Between the lift and the screen of a hand-moved monitor arm, this piece joins two upright swivels 140 mm apart, and it carries up to 25 N m of bending and 14 N m of twist; 25 are needed a year. At the first swivel, measured up from the lower neighbour's top, it turns on a flanged bush (38 mm flange 3 mm thick, 24 mm body up to 33 mm) round a pin with an M8 stud that ends at 52 mm, needs a seat for a lock nut and socket under a 20 mm plug, and must stop after 150° against a lug 5.2 mm wide and 11 mm high that spans 80° between the centres of its round ends, at 14.7 mm radius. At the second it holds a 20.05 mm pin, 24 mm deep, and offers the same lug to a like bush and the next piece; the lug's middle lies 14° clockwise, seen from above, of the line back to the first swivel.

Two 38 mm barrels match the bush flanges, and a 24 mm wide beam joins them. I mill it from 6061 from both sides and powder coat it; a casting would need tools. Both bores, the stop slot, the lug and the two faces that meet the bushes are masked, as some 0.08 mm of coat on each wall would spoil their fits.

The stud ends at 52 mm, so the top lies at 57 mm with room for the plug. That makes the beam 54 mm high. A 14 mm slot through it saves weight and leaves two 5 mm walls: 25,000 ÷ (2 × 5 × 54² ÷ 6) = 5 MPa. The twist pushes one wall up and the other down, 19 mm apart, with 14,000 ÷ 19 = 737 N each. Over the slot's 96 mm that adds 737 × 48 ÷ (5 × 54² ÷ 6) = 15 MPa. The 20 MPa in all are far below the 240 MPa at which 6061-T6 yields.

The first barrel has a 24 mm bore for the bush, then a 5 mm web with an 8.5 mm hole for the nut to pull on, and a 20 mm recess above. The stop slot in its underside is 5.6 mm wide and sweeps 229°, which is the lug's 80° plus 150° less the play. It lies on the side away from the beam, where the load is small.

The second barrel is bored 20 mm for a press fit, and its lug is milled from the solid.

CAD program (OpenSCAD, mm):

```openscad
// Forearm.

$fn = 96;
eps = 0.01;

LEAD_IN = 0.5;
ARM_D = 38;
FOREARM_ANGLE = 7;
MONITOR_YAW = -7;
ELBOW_RANGE = [0, 150];
PAN_RANGE = [0, 180];
PIN_D = 20;
PIN_SOCKET = 24;
BUSH_D = 24;
BUSH_FLANGE = 3;
SWIVEL_WEB = [34, 39];
SWIVEL_HOLE = 8.5;
NUT_ROOM = 20;
// the stop of a swivel, good for 80 N m
LUG_R = 14.7;
LUG_W = 5.2;
LUG_H = 11;
LUG_ARC = 80;
LUG_PLAY = 0.2;
FOREARM_TOP = 57;
TONGUE_W = 24;
TONGUE_BLEND = 5.5;
FOREARM_L = 140;
FOREARM_SLOT = 14;

// The direction of the pan swivel's lug, seen from the forearm.
PAN_LUG = MONITOR_YAW - 90 + 180 + (PAN_RANGE[0] + PAN_RANGE[1]) / 2 - FOREARM_ANGLE;

// The middle line of the slot that the lug runs in, in degrees; the slot's round ends stand off the lug by 0.1.
function lug_sweep(limits) =
    LUG_ARC + limits[1] - limits[0] - 2 * (LUG_PLAY - 0.1) / LUG_R * 180 / PI;

function arc(r, start, end) =
    let (steps = ceil($fn * abs(end - start) / 360))
    [for (i = [0 : steps])
        let (a = start + (end - start) * i / steps)
        r * [cos(a), sin(a)]];

module drill(d, depth) {
    translate([0, 0, -depth])
        cylinder(d = d, h = depth + eps);
}

module lead_in(d, size = LEAD_IN) {
    translate([0, 0, -size - eps])
        cylinder(r1 = d / 2 - eps, r2 = d / 2 + size + eps, h = size + 2 * eps);
}

module arc_slot(radius, sweep, width) {
    polygon(concat(
        arc(radius + width / 2, -sweep / 2, sweep / 2),
        arc(radius - width / 2, sweep / 2, -sweep / 2)
    ));
    for (end = [-sweep / 2, sweep / 2])
        rotate(end)
            translate([radius, 0])
                circle(d = width);
}

// The lower half of a swivel: the seat for its pin, and the stop lug, which lies toward +x.
module swivel_seat() {
    drill(PIN_D, PIN_SOCKET);
    lead_in(PIN_D);
}

module swivel_lug() {
    translate([0, 0, -eps])
        linear_extrude(LUG_H + eps)
            arc_slot(LUG_R, LUG_ARC, LUG_W);
}

// The upper half of a swivel: the bore for the bush, the web that the nut bears on, and the stop slot, away from the load.
module swivel_bore(top, limits) {
    sweep = lug_sweep(limits);
    width = LUG_W + 2 * LUG_PLAY;
    depth = LUG_H + 0.5 - BUSH_FLANGE;

    translate([0, 0, BUSH_FLANGE])
        rotate([180, 0, 0]) {
            drill(BUSH_D, SWIVEL_WEB[0] - BUSH_FLANGE);
            lead_in(BUSH_D);
        }
    translate([0, 0, top]) {
        drill(SWIVEL_HOLE, top);
        drill(NUT_ROOM, top - SWIVEL_WEB[1]);
    }
    translate([0, 0, BUSH_FLANGE - eps])
        rotate(180)
            linear_extrude(depth + eps) {
                arc_slot(LUG_R, sweep, width);
                // its ends run square into the bore
                for (end = [-sweep / 2, sweep / 2])
                    rotate(end)
                        translate([0, -width / 2])
                            square([LUG_R, width]);
            }
}

// A beam between two barrels.
module keyhole(reach, low, high) {
    translate([0, 0, low])
        linear_extrude(high - low)
            offset(r = -TONGUE_BLEND)
                offset(delta = TONGUE_BLEND) {
                    translate([0, -TONGUE_W / 2])
                        square([reach, TONGUE_W]);
                    for (x = [0, reach])
                        translate([x, 0])
                            circle(d = ARM_D);
                }
}

module slot_overall(length, width) {
    hull()
        for (side = [-1, 1])
            translate([side * (length - width) / 2, 0])
                circle(d = width);
}

module forearm() {
    difference() {
        union() {
            keyhole(FOREARM_L, BUSH_FLANGE, FOREARM_TOP);
            translate([FOREARM_L, 0, FOREARM_TOP])
                rotate(PAN_LUG)
                    swivel_lug();
        }
        swivel_bore(FOREARM_TOP, ELBOW_RANGE);
        translate([FOREARM_L, 0, FOREARM_TOP])
            swivel_seat();
        translate([FOREARM_L / 2, 0, 0])
            linear_extrude(FOREARM_TOP + eps)
                slot_overall(FOREARM_L - ARM_D - 6, FOREARM_SLOT);
    }
}

forearm();
```
